An air cylinder outside a vacuum furnace moves a heat shield inside it. This rod joins the two through a seal. Distances are from the cylinder rod's shoulder.
- Cold end: the cylinder's rod has a male thread M16 × 1.5, 32 long.
- Hot end: at 367 a turned stainless end piece, made to suit, is welded on and holds the shield, whose weight rests on four guide rods.
- Stroke 100, force up to 1870 N.
- A bronze bush, bore 25 and 25 long, covers 28 to 53 with the shield forward and 128 to 153 with it drawn back. A lip seal for a 25 rod sits next to it, on the cylinder's side.
- The rod may be 275 K hotter than the bush; little heat should reach bush and seal.
- High vacuum: no trapped air. 12 a year.

Heat and the running fit decide this rod. I turn it from 304L, a poor conductor of heat, and grind it for the lip seal. At 275 K over the bush it grows 24.86 × 275 × 17·10⁻⁶ = 0.116 mm. A rod of 24.88 has 0.12 in the 25 mm bore, so only 0.004 is left hot; the grinding tolerance can use that up, and the rod then seizes in the bush. So I grind it to 24.86 +0/−0.02, which leaves at least 0.02 hot.

From the hot end it is drilled 22 mm for a depth of 170. The 1.43 mm wall has about a fifth of the solid section, and so passes about a fifth of the heat. The hollow starts at 197, beyond the 153 that the bush ever reaches. At the vent hole the wall still sees only 1870 / 101 = 18.5 MPa.

The end piece closes the hollow, so a 3 mm hole 20 mm from the end lets it pump out. The cold end is tapped M16 × 1.5, 35 deep, with a 1 mm lead-in for the seal.

The model, in build123d:

```python
"""Shield stem."""

from build123d import *

G38 = 16.66
CYL63 = dict(bore=63, stroke=100, side=75, body=221, cap=40.5, square=56.5, screw=8, collar=45, nose=27, rod=20, shoulder=37, thread=16, tip=32, port=G38)
STEM_D = 25
HOT_STEM_PLAY = 0.14  # in the bush, cold; the stem is ground +0/-0.02, and may be 275 K hotter than the bush
PLATE_T = 4
PACK_PITCH = 15
PACK_LAYERS = 4
DOOR_SHIELD_Y = 24
CARRIER_Y = DOOR_SHIELD_Y - PACK_LAYERS * PACK_PITCH
SHIELD_CYL_Y = -570
HEAT_BREAK = (22, 170)
STEM_VENT = (3, 20)
TIP_L = 26
X = Vector(1, 0, 0)
Z = Vector(0, 0, 1)
CUT = Mode.SUBTRACT
ON_BASE = (Align.CENTER, Align.CENTER, Align.MIN)


def rounds(d, starts, way, length, mode=Mode.ADD):
    with Locations(*[Plane(start, z_dir=way) for start in starts]):
        Cylinder(d / 2, length, align=ON_BASE, mode=mode)


def holes(d, starts, way, depth):
    rounds(d, starts, way, depth, CUT)


def turned(profile, axis=Axis.Z, mode=Mode.ADD):
    """Revolves points (radius, place along the axis)."""
    with BuildSketch(Plane.XZ if axis == Axis.Z else Plane.XY) as section:
        Polygon(*profile, align=None)
    revolve(section.sketch, axis, mode=mode)


ORIGIN = [(0, 0, 0)]


def stem_shank(cylinder, d, length):
    """Screws onto a cylinder's rod at z = 0, where it has a lead-in for the seal."""
    turned([(0, 0), (d / 2 - 1, 0), (d / 2, 1), (d / 2, length), (0, length)])
    holes(cylinder["thread"], ORIGIN, Z, cylinder["tip"] + 3)


SHIELD_STEM_Y = SHIELD_CYL_Y + CYL63["shoulder"] + CYL63["stroke"]
SHIELD_STEM_D = STEM_D - HOT_STEM_PLAY
SHIELD_STEM_L = CARRIER_Y - PLATE_T - TIP_L - SHIELD_STEM_Y

with BuildPart() as rod:  # the thin wall keeps the carrier's heat from bush and seal
    stem_shank(CYL63, SHIELD_STEM_D, SHIELD_STEM_L)
    holes(HEAT_BREAK[0], [(0, 0, SHIELD_STEM_L)], -Z, HEAT_BREAK[1])
    holes(STEM_VENT[0], [(0, 0, SHIELD_STEM_L - STEM_VENT[1])], X, STEM_D)

result = rod.part
```
